- Holds a small sensor beside a turning dial, to see whether a spindle stands there.
- Datum: the top of a horizontal steel arm 12 mm thick, with a 6.6 mm hole for an M6 screw from below.
- The sensor sits in a clamp with a 12 mm bore, 18 mm high, fixed by an M5 set screw from the side. It must slide for height; its nominal middle is 129 mm above the datum.
- The dial's rim passes 16 mm from this part's axis.
- Load: an operator's knock, 50 N at the top.
- Clean room air, handled during setting.
- 12 a year.

The clamp slides on it and a set screw bites it, so I want a smooth round bar without paint. Stainless 303 turns well and needs no coating that would alter the fit.

Ground to 11.9 mm, it runs in the 12 mm bore with 0.1 mm of play and stays 10 mm clear of the dial's rim. The clamp's top comes to 138 mm at the nominal height; a length of 190 mm leaves 52 mm for setting it higher. A 50 N knock at the top bends the foot with 9.5 N m, which gives 61 MPa on the 155 mm³ left round the screw's thread.

The ends are turned square with a small lead-in, so the clamp slips on and the post stands upright on the arm. The lower end is tapped M6, 12 mm deep.

CAD program (CadQuery, mm):

```python
"""Rim post."""

from math import radians, tan
import cadquery as cq

DRILL_POINT, LEAD_IN = 140, 0.5

RIM_POST_D = 11.9
RIM_POST_L = 190

# M6 tapped hole in the lower end
TAP_D, TAP_PITCH, TAP_DEPTH = 6, 1, 12
core = TAP_D / 2 - TAP_PITCH / 2
core_depth = TAP_DEPTH + 2 * TAP_PITCH
floor = core_depth + core / tan(radians(DRILL_POINT / 2))

tapped_hole = (
    cq.Workplane("XZ")
    .polyline([
        (0, 0),
        (TAP_D / 2, 0),
        (TAP_D / 2, TAP_DEPTH),
        (core, TAP_DEPTH),
        (core, core_depth),
        (0, floor),
    ])
    .close()
    .revolve(360, (0, 0), (0, 1))
)

result = (
    cq.Workplane("XY")
    .circle(RIM_POST_D / 2)
    .extrude(RIM_POST_L)
    .edges("<Z or >Z")
    .chamfer(LEAD_IN)
    .cut(tapped_hole)
)
```
